This piece carries a gear motor on an outdoor water monitor and lets its cable in. Distances in mm back from its flange's front face, which a rubber gasket, 0.5 thick and squeezed to 0.4, seals to the plate it bolts to.
- Plate: 60 square, corners on 79, bore 24, four M5 threads on a 49 square; the screws come from the motor's side.
- Motor: 42 across, face at 11, boss 25 × 2.5, four M4 threads 8 deep on a 32 circle at 45°. A 19 mm coupling on its shaft passes forward through the plate.
- Cover can: 58 across, rim at 75; inside it a seal bore of 54 for 6.5, then an M52 × 1 thread to 19 deep.
- Cable gland: M12 × 1.5, thread 9 long, at 37 on one side. Two 1.5 mm cores turn there and run back beside the motor.
- Torque 3.2 N m.
- IP67; 600 a year.

Turned from 6061 bar, because pilot, motor seat, seal land and thread all share one axis; the square flange and the gland's boss are milled afterwards.

A nose of 23.9 centres it in the plate. The motor screws sit in counterbores 5 deep in the front face, which leaves 6 mm of floor under their heads. Apart from the gland's boss the body stays within 58.6, so the M5 heads pass along it to the flange.

A bore of 47.5 leaves 2.75 mm beside the motor for the cores. Under the gland it opens to 52, which gives them room to turn. The gland stands on a flat 35 from the axis, so its 9 mm thread ends level with that recess.

The can screws onto 8 mm of thread. Ahead of it a 51 × 2 O-ring is squeezed by a quarter in the 54 bore, and the can's rim stops on a shoulder.

The model, in build123d:

```python
"""Motor head. z = 0 is the flange's front face and z rises forward, so the brief's distances back are negative here."""

import math
from build123d import *

ADAPTER_BORE = 24
PLATE_W, PLATE_CORNER_D, PLATE_SCREWS = 60, 79, 49  # square flanges of the plate and of this head
HEAD_FLANGE_T, HEAD_FLOOR, HEAD_NECK_D, HEAD_NECK_TO, HEAD_L = 8, 11, 52, 23, 75
HEAD_BORE, HEAD_RECESS = 47.5, (52, -48, -29)  # room for the cores to turn and to run along the motor
HEAD_BAND_D, HEAD_BAND_FROM, GLAND_BOSS_W, HEAD_FLAT, HEAD_GLAND_Z = 58.6, -50, 20, 35, -37  # the gland stands on a boss
CAN_D = 58
CAN_SEAL_D = 54
CAN_THREAD = 52
CAN_GROOVE = (51, -HEAD_L - 4.3, -HEAD_L - 1.5)
MOTOR_42 = dict(d=42, gear=50, can=67, shaft=8, out=22, flat=7, cut=16, boss=25, boss_h=2.5, pcd=32, thread=4, deep=8)
HEAD_OUT = [(CAN_THREAD - 1.4, -HEAD_L - 16), (CAN_THREAD, -HEAD_L - 15.3), (CAN_THREAD, -HEAD_L - 6), (CAN_SEAL_D - 0.1, -HEAD_L - 6), (CAN_SEAL_D - 0.1, -HEAD_L),
            (CAN_D - 1, -HEAD_L), (CAN_D, 0.5 - HEAD_L), (CAN_D, -HEAD_FLANGE_T), (PLATE_CORNER_D, -HEAD_FLANGE_T), (PLATE_CORNER_D, 0),
            (ADAPTER_BORE - 0.1, 0), (ADAPTER_BORE - 0.1, 2.5), (ADAPTER_BORE - 1.1, 3)]
HEAD_IN = [(HEAD_BORE, -HEAD_L - 16), (HEAD_BORE, -HEAD_NECK_TO - 4), (43, -HEAD_NECK_TO - 1.5), (43, -HEAD_FLOOR), (MOTOR_42["boss"] + 0.1, -HEAD_FLOOR),
           (MOTOR_42["boss"] + 0.1, 3 - HEAD_FLOOR), (20, 3 - HEAD_FLOOR), (20, 2.2), (20.8, 3)]
HEAD_NECK, HEAD_RELIEF = (HEAD_NECK_D, -HEAD_NECK_TO, -HEAD_FLANGE_T), (CAN_THREAD - 1.4, -HEAD_L - 8, -HEAD_L - 6)
HEAD_SEAM = (CAN_D - 0.8, -62, -60.9)


def polar(r, angle):
    return r * math.cos(math.radians(angle)), r * math.sin(math.radians(angle))


def half_section(outside, inside=None):
    """Half of a turned piece's section, from outlines of (diameter, z)."""
    inside = inside or [(0, outside[0][1]), (0, outside[-1][1])]
    with BuildSketch(Plane.XZ) as section:
        Polygon(*[(d / 2, z) for d, z in outside + inside[::-1]], align=None)
    return section.sketch


def groove_section(groove, lip):
    """A square groove from its floor to the diameter lip."""
    floor, start, end = groove
    return half_section([(max(floor, lip), start), (max(floor, lip), end)], [(min(floor, lip), start), (min(floor, lip), end)])


def radial(angle, r, z):
    """A place on a round piece, its z pointing outward."""
    return Plane((*polar(r, angle), z), x_dir=(0, 0, 1), z_dir=(*polar(1, angle), 0)).location


def gland_boss():
    with BuildSketch() as outline:
        Circle(HEAD_BAND_D / 2)
        Rectangle(HEAD_FLAT, GLAND_BOSS_W, align=(Align.MIN, Align.CENTER))
        fillet([v for v in outline.vertices() if 0 < v.X < HEAD_BAND_D / 2 - 1], 7.2)
    return outline.sketch


with BuildPart() as head:
    revolve(half_section(HEAD_OUT), Axis.Z)
    Box(PLATE_W, PLATE_W, 4 * HEAD_L, mode=Mode.INTERSECT)
    for groove in (HEAD_NECK, HEAD_RELIEF, HEAD_SEAM, CAN_GROOVE):
        revolve(groove_section(groove, CAN_D + 2), Axis.Z, mode=Mode.SUBTRACT)
    extrude(Pos(0, 0, HEAD_BAND_FROM) * gland_boss(), -HEAD_NECK_TO - HEAD_BAND_FROM)
    revolve(half_section(HEAD_IN), Axis.Z, mode=Mode.SUBTRACT)
    revolve(groove_section(HEAD_RECESS, HEAD_BORE - 2), Axis.Z, mode=Mode.SUBTRACT)
    with GridLocations(PLATE_SCREWS, PLATE_SCREWS, 2, 2):
        Hole(5.5 / 2, HEAD_FLANGE_T)
    with PolarLocations(MOTOR_42["pcd"] / 2, 4, 45):
        CounterBoreHole(4.5 / 2, 7.5 / 2, HEAD_FLOOR - 6, HEAD_FLOOR)
    with Locations(radial(0, HEAD_FLAT, HEAD_GLAND_Z)):
        Hole(12 / 2, 12)

result = head.part
```
